- Turns a pinion's motion into a stroke of ±15 mm that swings a welding torch across the seam.
- Datum: the rack's own axis, level with the pinion, at mid-stroke; Y runs along the stroke.
- Pinion: 20 teeth, module 0.8, 20 degrees, 8 mm wide, its axis 12.2 mm from the rack's.
- Both ends lie in slots 10.08 mm wide, with floors at Y −61 and 45. An M4 screw comes through each floor.
- The rack passes through a fixed bore of 15 mm, and at Y −44 to −40 through a fixed lip seal for a 10 mm round shaft.
- Force: 125 N, 200 N at peak.
- Weld fume and grit in front of the seal.
- 120 a year.

The rear slot keeps the rack from turning, which asks for flat sides, and the seal asks for a round shaft, so the rack is both. It is a 10 mm square bar of C45, 106 mm long, which passes the 15 mm bore with its diagonal of 14.1 mm.

The seal wipes from Y −59 to −25 over the stroke. The front end is therefore turned round, to 9.94 mm, from Y −61 to −24. A chamfer leads it into the lip. Drawn 10 mm square bar may be up to 0.09 mm under size, and turning it to 9.94 mm could then leave flats under the lip. The rack is therefore made from 16 mm round bar: the front end is turned first, and the four sides are milled behind it.

The teeth are cut after that. Seventeen gaps reach 20 mm to each side, which covers the 15 mm stroke and the neighbouring teeth in mesh. The pitch line lies 0.8 mm below the face, 8 mm from the pinion's axis. At 200 N a tooth bends with about 200 / (8 × 0.8 × 0.48) = 65 MPa, so C45 needs no hardening for strength. Each end has an M4 thread 11 mm deep. Blackening protects the steel without changing the fit.

The model, in CadQuery:

```python
"""Weave rack."""

from math import pi, radians, tan
import cadquery as cq


def both(half, middle=0):
    return (middle - half, middle + half)


PITCH = {4: 0.7}
LEAD = 0.4  # lead-in chamfer
WEAVE = 15
WEAVE_CASE = (both(44), (0, 72), (0, 44))
MODULE = 0.8
RACK = 10
WEAVE_TEETH = both(WEAVE + 6)
RACK_SEAT = 2
RACK_ROUND = 37
WEAVE_MOTOR = (25, 44)
WEAVE_RACK_Y = (-WEAVE - RACK_SEAT - WEAVE_MOTOR[1], WEAVE_CASE[1][1] + WEAVE + RACK_SEAT - WEAVE_MOTOR[1])


def mid(span):
    return (span[0] + span[1]) / 2


def size(span):
    return span[1] - span[0]


def turned(profile):
    """Revolves a list of (radius, y) about the Y axis."""
    return cq.Workplane("XY").polyline(profile).close().revolve(360, (0, 0), (0, 1))


def tapped(start, way, m, depth):
    """A thread at its major diameter, from start along way (1 or -1) on Y; it is drilled three pitches deeper."""
    drill = (m - PITCH[m]) / 2
    bottom = depth + 3 * PITCH[m]
    profile = [
        (0, 0),
        (m / 2, 0),
        (m / 2, depth),
        (drill, depth),
        (drill, bottom),
        (0, bottom + drill * tan(radians(20))),
    ]
    return turned([(r, start + way * h) for r, h in profile])


def rack_gaps(span):
    """The middles of a rack's gaps within span; one lies at 0."""
    return [k * pi * MODULE for k in range(int(span[0] / (pi * MODULE)), int(span[1] / (pi * MODULE)) + 1)]


def rack_teeth(span):
    """The gaps in the +X face of a RACK square bar that lies along Y."""
    line, slope = RACK / 2 - MODULE, tan(radians(20))
    corners = [
        (x, side * (pi * MODULE / 4 + x * slope))
        for x, side in ((-1.25 * MODULE, -1), (MODULE, -1), (MODULE, 1), (-1.25 * MODULE, 1))
    ]
    gaps = cq.Workplane("XY").workplane(offset=-RACK / 2)
    for y in rack_gaps(span):
        gaps = gaps.polyline([(line + u, y + v) for u, v in corners]).close()
    return gaps.extrude(RACK)


def make_weave_rack_blank():
    y = WEAVE_RACK_Y
    return (
        cq.Workplane("XY")
        .box(RACK, size(y), RACK)
        .translate((0, mid(y), 0))
        .cut(tapped(y[0], 1, 4, 11))
        .cut(tapped(y[1], -1, 4, 11))
    )


def rack_spigot():
    """(radius, place) along the rack's round end."""
    r, start = RACK / 2 - 0.03, WEAVE_RACK_Y[0]
    return [(r - LEAD, start), (r, start + 2 * LEAD), (r, start + RACK_ROUND)]


blank = make_weave_rack_blank()
result = (
    blank
    .cut(turned([*rack_spigot(), (RACK, WEAVE_RACK_Y[0] + RACK_ROUND), (RACK, WEAVE_RACK_Y[0])]))
    .cut(rack_teeth(WEAVE_TEETH))
)
```
